Inside the wrist box of an air-driven glove, one supply must be shared among five lines. The datum is the outer face of the box's rear wall, at the box's middle and at port height. Two holes of 6.7 mm pass that wall, 18.5 mm either side of the middle: one for the supply, one for the thumb's line. Four valve inlets face the part at 9.25 and 27.75 mm either side, their barbs' roots 31.2 mm ahead of the datum and 8 mm long. All lines are soft tube, 4 mm bore and 6.5 mm outside. The box leaves 62 mm of width, 6.7 mm below port height and 4.9 mm above. It parts at port height, through the two holes, so the part is laid in from above. Ribs in its base carry the part 3.3 mm below port height and stop it 6 and 13.4 mm ahead of the datum. Air is at −80 to 150 kPa and 5 L/min. 20,000 a year.

Six connections in a low, wide space suggest one long chamber with barbs on both sides, not a chain of tees with its extra joints. ABS is stiff, moulds cleanly round the passages and can be welded shut.

The chamber is 61 x 7 mm and 6.6 mm high, with 1.2 mm walls, and is open on top so that a core can form it. A lid closes it. At 150 kPa the lid sees 0.15 x 270 mm² = 40 N, which the weld must hold all round.

Four barbs face the valves at the valves' own spacing, so short straight tubes join them. The two rear connections stand on 6.5 mm bosses that reach through the wall and end flush with its outer face, which leaves the whole barb free for a tube. Barbs are 8 mm long with a 5.6 mm crest, which stretches a 4 mm bore by 40% and needs no clamp. Passages start at 2.5 mm and narrow slightly inward for their pins.

The model, in CadQuery:

```python
"""Distributor. One chamber with an inlet and five outlets; origin in its middle."""

import math
import cadquery as cq

DRAFT, PIN_DRAFT = 0.75, 0.6
TUBE_D = 6.5
BARB_D, BARB_CREST, BARB_TIP, BARB_NECK, BARB_L, AIR_D = 4.8, 5.6, 3.8, 5.5, 8, 2.5
SHANK_L = 8.8
BOX_L = 34
PORT_PITCH = 18.5
VALVE_X = 23
FRONT_PORTS = [(k - 1.5) * PORT_PITCH for k in range(4)]  # index to little finger
REAR_PORTS = [-PORT_PITCH, PORT_PITCH]  # thumb, supply
LINK_L = 18
CHAMBER_L = 7
CHAMBER_W = 61
CHAMBER_H = 6.6
CHAMBER_WALL = 1.2
CHAMBER_R = 2.5
CHAMBER_X = VALVE_X - SHANK_L - LINK_L - CHAMBER_L / 2


def turned(points):
    """A round body about X from points (x, radius)."""
    outline = [(points[0][0], 0), *points, (points[-1][0], 0)]
    return cq.Workplane("XY").polyline(outline).close().revolve(360, (0, 0, 0), (1, 0, 0))


def barb(x=0.0):
    """The outline of a hose barb whose root lies at x."""
    return [(x, BARB_D / 2), (x + BARB_NECK, BARB_D / 2), (x + BARB_NECK, BARB_CREST / 2), (x + BARB_L, BARB_TIP / 2)]


def passage(mouth, end):
    """An air passage along X that narrows from its mouth."""
    return turned([(mouth, AIR_D / 2), (end, AIR_D / 2 - abs(mouth - end) * math.tan(math.radians(PIN_DRAFT)))])


def rounded(length, width, radius):
    """A rectangle with rounded corners."""
    return cq.Sketch().rect(length, width).vertices().fillet(radius)


wall, neck = CHAMBER_L / 4, BOX_L / 2 + CHAMBER_X
front = turned([(wall, BARB_D / 2), *barb(CHAMBER_L / 2)[1:]]), passage(CHAMBER_L / 2 + BARB_L, 0)
rear = turned([(wall, TUBE_D / 2), (neck, TUBE_D / 2), *barb(neck)]), passage(neck + BARB_L, 0)

part = (
    cq.Workplane("XY")
    .placeSketch(rounded(CHAMBER_L, CHAMBER_W, CHAMBER_R))
    .extrude(CHAMBER_H / 2, both=True, taper=DRAFT)
)
for (spout, bore), places, turn in ((front, FRONT_PORTS, 0), (rear, REAR_PORTS, 180)):
    for y in places:
        part = part.union(spout.rotate((0, 0, 0), (0, 0, 1), turn).translate((0, y, 0)))
        part = part.cut(bore.rotate((0, 0, 0), (0, 0, 1), turn).translate((0, y, 0)))

cavity = (
    cq.Workplane("XY", origin=(0, 0, CHAMBER_H / 2))
    .placeSketch(rounded(CHAMBER_L - 2 * CHAMBER_WALL, CHAMBER_W - 2 * CHAMBER_WALL, CHAMBER_R - CHAMBER_WALL))
    .extrude(CHAMBER_WALL - CHAMBER_H, taper=DRAFT)
)

result = part.cut(cavity)
```
